Twelve of these go into every generator, 240,000 a year, to stop the fuel tank and the battery from rattling. One pad must suit all places.

- Beside the tank and behind the battery door: a 9 mm gap between flat faces.
- Above the tank: also 9 mm, but the seat is only the edge of a crosspiece, 20 x 2.2 mm.
- Under the battery strap: an 8 mm gap, strap 20 mm wide, no rib.
- At the tank's ends: the pad stands edge-on, its centre line 9.5 mm from the tank.

Everywhere but at the strap, the pad is held by a moulded rib, 30 mm long and 6 mm across its two crossbars. The rib stands 4 mm proud of the seat, but 12 mm at the tank's ends. Fitting is by hand, without tools. The pads live in engine vibration and warm air.

A pad that is slightly too big for every gap needs no adjustment. At 10 mm thick it is squeezed by 1 mm in the 9 mm gaps and by 2 mm under the strap. At 23 mm wide it reaches 11.5 mm from its centre line, so the tank's ends squeeze it by 2 mm.

The slot is 29 x 5 mm, 1 mm smaller than the rib each way, so the foam grips when it is pushed on. It goes right through, because the ribs at the tank's ends are longer than the pad is thick. About 9 mm of foam is left round the slot. Under the strap the slot does nothing, and the pad is glued.

Flat foam of even thickness can be cut with a steel-rule die, outline and slot in one stroke. That keeps a part needed 240,000 times a year cheap.

CAD program (FreeCAD, mm):

```python
"""Sponge pad."""

import FreeCAD as App
import Part
from FreeCAD import Vector

CUSHION = (46, 23, 10)
CUSHION_SLOT = (29, 5)

pad = Part.makeBox(*CUSHION, Vector(-CUSHION[0] / 2, -CUSHION[1] / 2, 0))
upright_edges = [e for e in pad.Edges if e.BoundBox.ZLength > CUSHION[2] / 2]
pad = pad.makeFillet(3, upright_edges)

slot = Part.makeBox(
    *CUSHION_SLOT,
    CUSHION[2],
    Vector(-CUSHION_SLOT[0] / 2, -CUSHION_SLOT[1] / 2, 0),
)

result = pad.cut(slot)
Part.show(result)
```
